In transit, the M6 threads at both ends of an air cylinder's rod can be bruised, or can scratch other goods. A cover is wanted for each, 40,000 a year. From the face of the 10 mm hexagon nut on the rod, 10.8 mm of thread stands out at one end and 10 mm at the other. The cover should stay on when the box is shaken, come off by hand without a tool, and go back on if the cylinder is stored again.

Pushing on and pulling off by hand asks for a soft grip, with no thread to turn. In TPE a slightly tight bore is enough. It tapers from 5.9 mm at the mouth to 5.65 mm at the bottom, so it starts easily on the 6 mm thread and grips harder as it goes on.

The bore is 12.1 mm deep, so the cover reaches the nut at either end before the rod touches its bottom. The closed end is 1.4 mm thick in the middle, thins under the dome to 0.9 mm at the edge of the bore, and takes knocks on the rod's tip.

Outside it tapers from 8.5 to 7.8 mm over 13.5 mm, and the tip is domed with a rounded edge. Both tapers serve as draft in the mould, which parts at the rim. One size serves both rod ends.

The part in FreeCAD (millimetres):

```python
"""Thread protector."""

import FreeCAD as App
import Part
from FreeCAD import Vector

GUARD_D, GUARD_TIP_D, GUARD_L, GUARD_R, GUARD_DOME_R = 8.5, 7.8, 13.5, 1.2, 9
GUARD_BORE, GUARD_TIP_BORE, GUARD_WALL = 5.9, 5.65, 1.4

guard = Part.makeCone(GUARD_D / 2, GUARD_TIP_D / 2, GUARD_L)
guard = guard.common(Part.makeSphere(GUARD_DOME_R, Vector(0, 0, GUARD_L - GUARD_DOME_R)))  # domed tip
side = [f for f in guard.Faces if isinstance(f.Surface, Part.Cone)][0]
rim = max(side.Edges, key=lambda e: e.CenterOfMass.z)
guard = guard.makeFillet(GUARD_R, [rim])
guard = guard.cut(Part.makeCone(GUARD_BORE / 2, GUARD_TIP_BORE / 2, GUARD_L - GUARD_WALL))

result = guard
Part.show(result)
```
